This part turns with a robot's neck, 45 degrees each way, and carries the servo that nods its 0.6 kg head. Taking the trunk's top deck as datum, a driven hub 19.99 mm across ends 13.5 mm up, with screw heads 1.6 high on it and M2 threads at 11.3 in its left and right sides, and the bearing round it has its inner ring's top at 7 and, over its outer ring, a fixed cap with a 25.4 mm hole, its top at 8 and its screw heads 14.25 mm or more from the yaw axis; the servo's axis lies 28 up, its case reaching 11.5 to each side, 10 up and down, 9.5 forward and 24.5 back, with M2 threads 21 behind the axis and 6 above and below. The head's fork, on horns 16 across, swings outside 14.6 mm to each side and runs back only from 14.5 above the servo's axis, and a fixed collar 14 high, its mouth 47.6 across and notched at both sides for a screwdriver, has two ribs, 19.5 to 25.5 mm from the yaw axis and 13 high, whose faces lie 56 degrees either side of straight back, for a stop at 48; 60 a year.

A round socket below, a fork above and a stop between them would take several pieces in metal. Sintered in PA12 with the socket upright, they are one light part. It stays unpainted, since the collar and the head hide it.

The socket slips over the hub with 0.2 mm of play and rests on the bearing's inner ring, so the head's weight goes into the bearing. A recess above the hub leaves 2 mm for the screw heads. Two M2 screws through flats at the sides lock it and carry the yaw torque.

The servo drops in from above between two 2.2 mm cheeks, with 0.15 mm of play a side and a lead-in. Their outsides are 13.85 mm from the middle, inside the head's fork. They start 9.8 mm behind the nodding axis, so the horns stay free.

A lug 16 degrees wide hangs into the collar at the back. With rib faces at 56 degrees, it stops the neck at 48, just past its travel.

The part in CadQuery (millimetres):

```python
"""Neck yoke. The trunk's top deck is at z = 236, and the robot faces -y."""

import math
import cadquery as cq

NECK_Z = 264  # neck pitch axis
PLAY = 0.2
FORK, LEAD = 0.15, 0.6  # play on each side of a servo in its fork, and the lead-in of forks and pockets
M2 = 2.2
SERVO_W = 20
CASE_HOLE_X = 6
MINI_TAIL = 24.5
MINI_FACE = 11.5
MINI_HOLES = (13, 21)
RING_BORE = 20
HOUSING_H = 7
HUB_START = 1
HUB_L = 12.5
HUB_CROSS = 10.3
SOCKET_D, SOCKET_FLAT, SOCKET_TOP = 27, 12.5, 17.5
COLLAR_TOP = 250
FRAME_TOP = 236
YOKE_CHEEK = 2.2
NECK_LUG_R, NECK_LUG_ARC, NECK_LUG_H = (19.5, 23.2), 16, 5  # the yoke's lug runs between two ribs of the same arc in the collar


def hub_socket():
    """The socket that goes over the driven hub and bears on the bearing's inner ring; here z = 0 is the deck."""
    r, bore, end = SOCKET_D / 2, (RING_BORE + PLAY) / 2, HUB_START + HUB_L
    profile = [
        (bore + 0.3, HOUSING_H), (11.4, HOUSING_H), (11.4, HOUSING_H + 1.6), (r, HOUSING_H + 1.6), (r, SOCKET_TOP),
        (0, SOCKET_TOP), (0, end + 2), (8.5, end + 2), (8.5, end + 0.1), (bore, end + 0.1), (bore, HOUSING_H + 0.3),
    ]
    socket = cq.Workplane("XZ").polyline(profile).close().revolve(360, (0, 0), (0, 1))
    flats = cq.Workplane("XY").rect(SOCKET_D, 2 * SOCKET_FLAT).extrude(SOCKET_TOP)
    cross = cq.Workplane("XZ").center(0, HUB_START + HUB_CROSS).circle(M2 / 2).extrude(r, both=True)
    return socket.intersect(flats).cut(cross)


gap, base = MINI_FACE + FORK, COLLAR_TOP + 0.6
x = gap + YOKE_CHEEK
top = NECK_Z + 9.5

plate = (
    cq.Workplane("XY", origin=(0, (MINI_TAIL - 6) / 2, base))
    .rect(2 * x, MINI_TAIL + 6)
    .extrude(NECK_Z - SERVO_W / 2 - base)
    .edges("|Z")
    .fillet(2)
)

cheek = (
    cq.Workplane("YZ", origin=(gap, (9.8 + MINI_TAIL) / 2, (base + top) / 2))
    .rect(MINI_TAIL - 9.8, top - base)
    .extrude(YOKE_CHEEK)
    .edges("|X")
    .fillet(2)
)

mouth = (
    cq.Workplane("XZ", origin=(0, 9, 0))
    .polyline([(-gap, top - LEAD), (gap, top - LEAD), (gap + LEAD, top), (-gap - LEAD, top)])
    .close()
    .extrude(9 - MINI_TAIL)
)

# the yaw stop
inner, outer = NECK_LUG_R
s, c = math.sin(math.radians(NECK_LUG_ARC / 2)), math.cos(math.radians(NECK_LUG_ARC / 2))
lug = (
    cq.Workplane("XY", origin=(0, 0, base - NECK_LUG_H))
    .moveTo(-inner * s, inner * c)
    .threePointArc((0, inner), (inner * s, inner * c))
    .lineTo(outer * s, outer * c)
    .threePointArc((0, outer), (-outer * s, outer * c))
    .close()
    .extrude(NECK_LUG_H)
)

ring_bore = (
    cq.Workplane("XY", origin=(0, 0, base))
    .circle(RING_BORE / 2)
    .extrude(FRAME_TOP + SOCKET_TOP - 1 - base)
)

# the hub's cross screws point to the sides
socket = hub_socket().rotate((0, 0, 0), (0, 0, 1), 90).translate((0, 0, FRAME_TOP))

case_holes = (
    cq.Workplane("YZ")
    .pushPoints([(MINI_HOLES[1], NECK_Z + CASE_HOLE_X), (MINI_HOLES[1], NECK_Z - CASE_HOLE_X)])
    .circle(M2 / 2)
    .extrude(x, both=True)
)

result = (
    plate.union(cheek)
    .union(cheek.mirror("YZ"))
    .cut(mouth)
    .union(lug)
    .cut(ring_bore)
    .union(socket)
    .cut(case_holes)
)
```
